Connects a vacuum chamber's pump port to a gate valve.

- Datum: the sealing face.
- Toward the valve: ISO-K100 to ISO 1609, with a centring ring of 101.7 diameter that enters 2 mm.
- Eight single claws, their M8 bolts on a 145 circle, pull the rim on. Their tips reach in to 117 diameter, and their bodies stand up to 19 mm behind the face.
- Toward the chamber: a stainless ring, 127 outside, 108 bore and 6 thick. Its front lies 22 behind the face. The joint is permanent and leak-tight.
- Loads: 1 bar from outside, and 30 N m of bending from valve and pump.
- High vacuum inside, 5e-5 Pa; no trapped gas.
- Free passage at least 100.
- 30 a year.

The standard fixes the rim: 130 across and 12 thick, with a 102 bore. The rest is a neck that has to pass between the claws and end in the ring.

The neck is 110 outside, so the claw tips at 117 clear it by 3.5 all round. It runs back to 22, which leaves 3 behind the claws. There it steps down to a spigot of 107.9, 6 long, which centres itself in the ring's 108 bore and ends flush with its back for welding.

A groove 5 wide and 2 deep in the rim's back catches the claw tips, so they can't slip outward.

Turned from hollow bar in 304, the part wastes little metal and welds to the stainless ring. The bore is plain from end to end and traps no gas.

Bending is harmless: at the spigot, the thinnest place, 30 N m over a section modulus of 24,800 mm³ is 1.2 MPa.

CAD program (CadQuery, mm):

```python
"""Port flange."""

import cadquery as cq

PORT_FLANGE_L = 28
PORT_RING_T = 6

ISO_K100 = [(51, 0), (65, 0), (65, 12), (62.5, 12), (62.5, 10), (57.5, 10), (57.5, 12), (55, 12)]  # ISO 1609
PORT_NECK, PORT_SPIGOT = PORT_FLANGE_L - PORT_RING_T, 108

r = PORT_SPIGOT / 2 - 0.05
flange = (
    cq.Workplane("XZ")
    .polyline(ISO_K100 + [(55, PORT_NECK), (r, PORT_NECK), (r, PORT_FLANGE_L), (51, PORT_FLANGE_L)])
    .close()
    .revolve(360, (0, 0, 0), (0, 1, 0))
)

result = flange
```
